A robot's cabinet door hangs on two steel arms, 8 mm thick, which turn together on a fixed upright rod of 8 mm diameter. Until the door is screwed on, nothing keeps the upper arm at its height, and the gear pressed into it would slide out of mesh.

Design the piece that holds it there. Measured from the top face of the lower arm, the underside of the upper arm is at 119 mm. The arms' faces round the rod are flat out to 8.5 mm from its axis. The front frame comes within 7 mm of the axis between the arms. The load is the weight of arm and gear, under 3 N; afterwards the piece just turns along with the door. It is threaded on from the rod's top. 2,000 a year, indoors.

Under 3 N of load asks nothing of strength, so the cheapest thing that threads onto a rod wins: a length of drawn 6063-T6 tube, sawn off and deburred at both ends. Left on, the saw's burr could take up the 0.2 mm that the length leaves free, and cut the fitter's fingers.

The tube is 12 mm outside with a 1.5 mm wall. Its 9 mm bore slips over the 8 mm rod with 0.5 mm all round, so it needs no reaming. Outside, it leaves 1 mm to the frame even when centred, and half of that if it hangs to one side.

Length is the only size that matters. At 118.8 mm it is 0.2 mm shorter than the space between the arms. A longer tube would force the arms apart when the door's screws fix their distance; this one lets the upper arm sit at most 0.2 mm low before that, which the gear's width takes up.

The model, in build123d:

```python
"""Upper distance tube."""

from build123d import *

FRAME_T = 3
FLOOR_Z = 326
SHELF_Z = 608
HEAD_Z = 826
FLOOR_TOP = FLOOR_Z + FRAME_T
ARM_T = 8
ARM_RISE, ARM_DROP = 56, 32  # lower arm above the plate below, upper arm under the plate above
DISTANCE_TUBE = (12, 1.5)
DISTANCE_PLAY = 0.2
LEVELS = {"lower": (FLOOR_TOP, SHELF_Z), "upper": (SHELF_Z + FRAME_T, HEAD_Z)}  # top of the plate below, underside of the plate above
ON = (Align.CENTER, Align.CENTER, Align.MIN)


def arm_heights(level):
    """The undersides of a leaf's two hinge arms."""
    below, above = LEVELS[level]
    return below + ARM_RISE, above - ARM_DROP


def distance_length(level):
    low, high = arm_heights(level)
    return high - low - ARM_T - DISTANCE_PLAY


level = "upper"

d, wall = DISTANCE_TUBE
with BuildPart() as part:
    Cylinder(d / 2, distance_length(level), align=ON)
    Hole(d / 2 - wall)

result = part.part
```
